The feed motor of a drilling head stands in front of an open column. Both need a removable cover against chips and coolant.

Datum: spindle axis, deck at the column's foot z = 0, y to the back.

- Motor with its adjustment: x = ±30, y = -84.5 to -20.5, top at z = 133; plugs on its right reach x = 50, its mounting plate x = ±42.
- Column: left face x = -45, with M4 tapped holes at y = -13, z = 30 and 158. Its top juts forward above z = 172: front face y = -44 between x = ±27, slanting back to x = ±45 at y = -26. 6 mm of foam, stuck under the cover's top, presses on these faces.
- Right: a side cover's lip, outer face x = 65.8, with M4 nuts at y = -51, z = 30 and 158. That cover's front is at y = -40.
- The deck ends in front at y = -85. It narrows toward there on the right, from x = 46 at y = -36 to x = 24, and on the left, from x = -46 at y = -65 to x = -27. It carries 4 mm of foam, which juts out beyond it to the cover's walls and under its floor.
- Comes off forward. 1,500 a year.

A large, light shell without load: 1.21 mm DC01, laser cut, bent six times and powder coated. Deep drawing would need a tool that 1,500 a year hardly pays for.

The front wall stands at y = -88, which leaves 2.3 mm to the motor at the end of its adjustment. Both front corners have a 6 mm inside radius, from one bend each. The left flank slants by 7 degrees and then lies flat on the column, where two screws hold it. The right wall overlaps the side cover's lip, with two more.

The top is bent back at z = 184 and cut to the column's outline with a gap of 1.2 mm. On the right, where the deck falls away, a floor is bent in. Relief slots at the ends of these bends save welded corners. The foam under the top shuts its slots and the gap to the column.

The lower edge lies at z = 3, so it presses the 4 mm foam by a quarter, but only where the deck backs it: on the left flank behind y = -70 and under a short piece of the floor. The front wall stands about 2 mm ahead of the deck, and the left front corner and the floor's inner front corner, at x = 32, miss it by about 8 mm. With an edge at z = 3 the foam would hang free there, and coolant could push past it. The motor keeps the wall from moving back.

So the front wall and the left corner go on down to z = -1.2, as a skirt. The foam reaches 1 mm under the line of the wall, and the skirt squeezes it by that much from the side. At the left corner the foam spans about 7 mm from deck to skirt, less than twice its thickness, so it is squeezed rather than folded. Nothing backs it from below there: it stops splashes, but a hard jet from straight below could still lift it. Behind the skirt's end, from y = -74 to -70, the edge at z = 3 runs up to 2 mm beside the deck, and presses the foam less. The deck's front corners lie under the motor's mounting plate, where the foam closes between plate and skirt. It is therefore stuck down hard against the plate, after the motor is adjusted.

On the right a tongue is bent back from the skirt, level with the deck and 1.5 mm from its side. It backs the foam under the front of the floor, which so is pressed by a quarter there too. Farther back, from y = -55 to -40, the floor's inner edge runs up to 4 mm beside the deck, beyond the tongue's reach. There the foam still hangs free, and coolant can push past it; a longer tongue would have to back it. As the cover slides home, the foam is lifted on to the tongue with a thin blade.

The seam between floor and front wall, up to 1.5 mm wide at the right corner, and the floor's relief slot lie beyond the foam. A bead of polyurethane sealant, about 40 mm long, shuts both from inside. It is laid by hand after coating and cures before the cover is fitted.

CAD program (CadQuery, mm):

```python
"""Front cover. Its lower edge is on z = 0, 3 mm above the deck, and its skirt goes lower in front; COVER_Z and COVER_SCREW_Z count from 136 mm below the deck."""

import math
import cadquery as cq

CLEARANCE = {2: 2.4, 4: 4.5, 5: 5.5, 6: 6.6, 8: 9, 10: 11}  # holes for screws, by thread
BODY_HALF = 45
BODY_FRONT = -44
BODY_FRONT_CUT = 18
WALL_FRONT = BODY_FRONT + BODY_FRONT_CUT  # the side walls end here
SHEET_T = SHEET_R = 1.21
SHEET_GAP, SHEET_RELIEF = 0.25, 1.5
COVER_Z, COVER_H, COVER_FRONT, COVER_RIGHT, COVER_R = 139, 181, -88, 67, 6
COVER_SLANT, COVER_KINK_Y, COVER_END_Y = 7, -29, -4  # the left flank splays out to the column's side
COVER_FLOOR_X, COVER_TOP_GAP = 32, 1.2
COVER_FLOOR_NOTCH = [(44, -50), (COVER_FLOOR_X, -59)]  # round the motor plate's ear
COVER_SCREW_Z, COVER_LEFT_SCREW_Y, COVER_RIGHT_SCREW_Y = (166, 294), -13, -51
SIDE_FRONT = -40


def rise(height, angle):
    return height * math.tan(math.radians(angle))


def inset(points, distance):
    """The path moved to its left: inward, if it runs anticlockwise."""
    ways = [(cq.Vector(*b) - cq.Vector(*a)).normalized() for a, b in zip(points, points[1:])]
    moved = []
    for p, before, after in zip(points, ways[:1] + ways, ways + ways[-1:]):
        first, last = cq.Vector(-before.y, before.x), cq.Vector(-after.y, after.x)
        shift = (first + last) * (distance / (1 + first.dot(last)))
        moved.append((p[0] + shift.x, p[1] + shift.y))
    return moved


UP = (0, 0, 1)
DOWN = (0, 0, -1)
LEFT = (-1, 0, 0)
RIGHT = (1, 0, 0)
FRONT = (0, -1, 0)


def bent_section(path, thickness, radii):
    """Sheet that lies left of an anticlockwise path, bent at each of its corners with these inside radii."""
    inner = inset(path, thickness)
    section = cq.Sketch().polygon([*path, *inner[::-1], path[0]])
    for k, r in enumerate(radii, 1):
        for point, radius in ((path[k], r + thickness), (inner[k], r)):
            section = section.reset().vertices(cq.selectors.NearestToPointSelector((*point, 0))).fillet(radius)
    return section.reset()


def elbow(origin, along, wall, length):
    """The quarter round of a cover's flange: its outer corner runs from origin along one way, and the wall leaves it the other."""
    reach = SHEET_R + SHEET_T
    outer_mid = reach - reach * math.sqrt(0.5)
    inner_mid = reach - SHEET_R * math.sqrt(0.5)
    return (
        cq.Workplane(cq.Plane(origin=origin, xDir=wall, normal=along))
        .moveTo(0, reach)
        .threePointArc((outer_mid, outer_mid), (reach, 0))
        .lineTo(reach, SHEET_T)
        .threePointArc((inner_mid, inner_mid), (SHEET_T, reach))
        .close()
        .extrude(length)
    )


def plate(points, z):
    """Flat sheet with this outline, its underside at z."""
    return cq.Workplane(origin=(0, 0, z)).polyline(points).close().extrude(SHEET_T)


def block(corner, length, width, height):
    """A box that starts at its low corner."""
    return cq.Workplane(origin=corner).box(length, width, height, centered=False)


BEND = SHEET_R + SHEET_T  # from a corner to where its bend ends
COVER_LEFT = -BODY_HALF - SHEET_T
COVER_CORNER = COVER_LEFT + rise(COVER_KINK_Y - COVER_FRONT, COVER_SLANT)
COVER_PATH = [(COVER_LEFT, COVER_END_Y), (COVER_LEFT, COVER_KINK_Y), (COVER_CORNER, COVER_FRONT), (COVER_RIGHT, COVER_FRONT), (COVER_RIGHT, SIDE_FRONT - SHEET_GAP)]
COVER_WALL_H = COVER_H - SHEET_T - SHEET_GAP
COVER_HINGE = (-30, 58)  # the top is bent back between these x
COVER_FLOOR_Y = (-78, SIDE_FRONT - SHEET_GAP)  # and the floor between these y
EAVE = inset([(BODY_HALF, WALL_FRONT), (BODY_HALF - BODY_FRONT_CUT, BODY_FRONT), (BODY_FRONT_CUT - BODY_HALF, BODY_FRONT), (-BODY_HALF, WALL_FRONT)], COVER_TOP_GAP)
COVER_TOP = [(COVER_CORNER + 2, COVER_FRONT + BEND), (COVER_RIGHT - 2, COVER_FRONT + BEND), (COVER_RIGHT, COVER_FRONT + COVER_R), (COVER_RIGHT, SIDE_FRONT), (EAVE[0][0], SIDE_FRONT), *EAVE,
             (COVER_CORNER - 0.5, COVER_FRONT + COVER_R)]
COVER_FLOOR = [(COVER_FLOOR_X, COVER_FRONT + SHEET_T + SHEET_GAP), (COVER_RIGHT - COVER_R, COVER_FRONT + SHEET_T + SHEET_GAP), (COVER_RIGHT - BEND, COVER_FRONT + COVER_R),
               (COVER_RIGHT - BEND, COVER_FLOOR_Y[1]), (COVER_FLOOR_NOTCH[0][0], COVER_FLOOR_Y[1]), *COVER_FLOOR_NOTCH]
RELIEF_DEPTH = BEND + SHEET_T / 2
COVER_SKIRT, SKIRT_END_Y = 3 + SHEET_T, -74  # down past the deck's foam; where the skirt ends on the left flank, clear of the deck
COVER_TONGUE = [(31, COVER_FRONT + BEND), (42, COVER_FRONT + BEND), (42, -66), (37, -60), (31, -73)]  # beside the deck and level with it
SKIRT_PATH = [(COVER_LEFT + rise(COVER_KINK_Y - SKIRT_END_Y, COVER_SLANT), SKIRT_END_Y), (COVER_CORNER, COVER_FRONT), (COVER_TONGUE[1][0], COVER_FRONT)]

cover = cq.Workplane().placeSketch(bent_section(COVER_PATH, SHEET_T, [SHEET_R, COVER_R, COVER_R])).extrude(COVER_WALL_H)
skirt = cq.Workplane(origin=(0, 0, -COVER_SKIRT)).placeSketch(bent_section(SKIRT_PATH, SHEET_T, [COVER_R])).extrude(COVER_SKIRT)
cover = cover.union(skirt)  # the skirt presses on the foam's edge

# the top, with a relief at each end of its bend in place of welded corners
hinge_length = COVER_HINGE[1] - COVER_HINGE[0]
top_reliefs = (
    cq.Workplane(origin=(0, COVER_FRONT, COVER_H - RELIEF_DEPTH))
    .pushPoints([(COVER_HINGE[0] - SHEET_RELIEF / 2, 0), (COVER_HINGE[1] + SHEET_RELIEF / 2, 0)])
    .box(SHEET_RELIEF, 2 * BEND, RELIEF_DEPTH, centered=(True, True, False))
)
cover = (
    cover.cut(block((COVER_HINGE[0], COVER_FRONT, COVER_H - BEND), hinge_length, BEND, BEND))
    .cut(top_reliefs)
    .union(elbow((COVER_HINGE[0], COVER_FRONT, COVER_H), RIGHT, DOWN, hinge_length))
    .union(plate(COVER_TOP, COVER_H - SHEET_T))
)

# the floor, beside the deck; sealant shuts its relief and its seam to the front wall
floor_length = COVER_FLOOR_Y[1] - COVER_FLOOR_Y[0]
cover = (
    cover.cut(block((COVER_RIGHT - BEND, COVER_FLOOR_Y[0], 0), BEND, floor_length, BEND))
    .cut(block((COVER_RIGHT - BEND, COVER_FLOOR_Y[0] - SHEET_RELIEF, 0), BEND, SHEET_RELIEF, RELIEF_DEPTH))
    .union(elbow((COVER_RIGHT, COVER_FLOOR_Y[1], 0), FRONT, UP, floor_length))
    .union(plate(COVER_FLOOR, 0))
)

# the tongue, which backs the foam under the front of the floor
tongue_width = COVER_TONGUE[1][0] - COVER_TONGUE[0][0]
cover = (
    cover.cut(block((COVER_TONGUE[0][0], COVER_FRONT, -COVER_SKIRT), tongue_width, BEND, BEND))
    .cut(block((COVER_TONGUE[0][0] - SHEET_RELIEF, COVER_FRONT, -COVER_SKIRT), SHEET_RELIEF, BEND, RELIEF_DEPTH))
    .union(elbow((COVER_TONGUE[1][0], COVER_FRONT, -COVER_SKIRT), LEFT, UP, tongue_width))
    .union(plate(COVER_TONGUE, -COVER_SKIRT))
)

for x, y, depth in ((COVER_LEFT, COVER_LEFT_SCREW_Y, BEND), (COVER_RIGHT, COVER_RIGHT_SCREW_Y, -BEND)):
    holes = (
        cq.Workplane("YZ", origin=(x, 0, 0))
        .pushPoints([(y, z - COVER_Z) for z in COVER_SCREW_Z])
        .circle(CLEARANCE[4] / 2)
        .extrude(depth)
    )
    cover = cover.cut(holes)

result = cover
```
